- Catches a motor-driven bolt, so that a van's nose hatch stays locked. It sits on the hatch's inside.
- Datum: z = 0 on the hatch's inside, positive into the van; x = 0 at the outboard edge of the sheet tab that carries the bolt unit.
- The bolt is 10 across and moves along x, 25.5 from the hatch where it meets the striker. Shut, it is full size to x = 10 and its coned tip ends at 16. Drawn back, the tip is at 2.
- Inboard of x = 0 the tab leaves 8 clear above the hatch.
- Pull on the hatch: 200 N, shared by two strikers.
- The hatch is thin plastic and may not show a screw outside.
- 40 a year.

No screw may show, so the striker needs a broad foot for adhesive and an upright leg for the bolt. One strip of 3 mm 5052-H32, laser-cut and folded once, gives both.

The foot is 24 x 40 and reaches back under the tab, where 3 mm fits easily into the 8 mm gap. The leg stands at x = 6 to 9: beyond the drawn-back tip, yet still on the bolt's full diameter when shut.

The slot is 12 high and 18 wide. Its inner edge is 31.4 from the hatch, about 1 mm past the bolt, so a pull on the hatch meets the bolt after a millimetre. The extra width forgives 4 mm of error to each side in bonding.

100 N pulls about 16 off the foot's middle. That gives some 0.5 MPa at the worst edge of the bond, acceptable for a short tug.

CAD program (build123d, mm):

```python
"""Hatch striker. Its foot, z = 0, is bonded inside the hatch; the bolt goes through the slot in its leg. Here x = 0 is where the fold starts, 3 outboard of the tab's edge."""

import math
from build123d import *

Z = Vector(0, 0, 1)
HATCH_STRIKER = (40, 24, 36)
MAGNET = (20, 5)
MAGNET_GAP = 0.25
KEEPER = (30, 56, 3)
FORMER_T = 3
STRIKER_SLOT = (18, 12)


def sin(degrees):
    return math.sin(math.radians(degrees))


def cos(degrees):
    return math.cos(math.radians(degrees))


def outline(points, radius=0):
    """A polygon as a sketch; a third number at a point is that corner's own radius."""
    if sum(a[0] * b[1] - a[1] * b[0] for a, b in zip(points, points[1:] + points[:1])) < 0:
        points = points[::-1]
    with BuildSketch() as sketch:
        Polygon(*[p[:2] for p in points], align=None)
        for p in points:
            if r := p[2] if len(p) > 2 else radius:
                fillet(sketch.vertices().sort_by_distance((p[0], p[1], 0))[0], r)
    return sketch.sketch


def built(bodies, cuts=()):
    """Bodies joined, less cuts."""
    with BuildPart() as part:
        for body in bodies:
            add(body)
        if cuts:
            add(list(cuts), mode=Mode.SUBTRACT)
    return part.part


def plate(face, thickness, low=None, holes=(), windows=()):
    """A flat piece with round holes (x, y, d) and windows; it lies about z = 0 unless its underside is given."""
    with BuildPart() as part:
        with BuildSketch(Plane.XY.offset(-thickness / 2 if low is None else low)):
            add(face)
            for x, y, d in holes:
                with Locations((x, y)):
                    Circle(d / 2, mode=Mode.SUBTRACT)
            for window in windows:
                add(window, mode=Mode.SUBTRACT)
        extrude(amount=thickness, dir=Z)
    return part.part


def oblong(wide, long, radius=0, x=0, y=0):
    return outline([(x + i * wide / 2, y + k * long / 2) for i, k in ((-1, -1), (1, -1), (1, 1), (-1, 1))], radius)


def flange(start, end, t, r, legs):
    """What is folded up (or down) from the edge start to end of a sheet that lies on z = 0, left of that edge. legs: (angle, straight length)."""
    start, end = Vector(start), Vector(end)
    along = (end - start).normalized()
    point, heading, sides = Vector(0, t / 2), 0, ([], [])
    across = lambda a: Vector(-sin(a), cos(a))
    for angle, long in legs:
        arm = math.copysign(r + t / 2, angle)
        centre = point + across(heading) * arm
        run = Vector(cos(heading + angle), sin(heading + angle)) * long
        for edges, off in zip(sides, (t / 2, -t / 2)):
            arc = [centre + across(heading + angle * k / 2) * (off - arm) for k in range(3)]
            edges += [Edge.make_three_point_arc(*arc), Edge.make_line(arc[2], arc[2] + run)]
        heading += angle
        point = centre - across(heading) * arm + run
    section = Face(Wire([*sides[0], *sides[1], Edge.make_line((0, 0), (0, t)), Edge.make_line(sides[0][-1] @ 1, sides[1][-1] @ 1)]))
    return Solid.extrude(Plane(start, along.cross(Z), -along) * section, end - start)


def lengthwise(x):
    """A plate along the van, drawn in y and z."""
    return Plane.YZ.offset(x).location


HATCH_CLEAR = MAGNET_GAP + MAGNET[1] + KEEPER[2]

wide, foot, leg = HATCH_STRIKER
slot = lengthwise(5) * plate(oblong(*STRIKER_SLOT, 5, y=HATCH_CLEAR + FORMER_T + 14.2), 20)

result = built([plate(oblong(foot, wide, 0, -foot / 2), FORMER_T, 0), flange((0, -wide / 2), (0, wide / 2), FORMER_T, 3, [(90, leg)])], [slot])
```
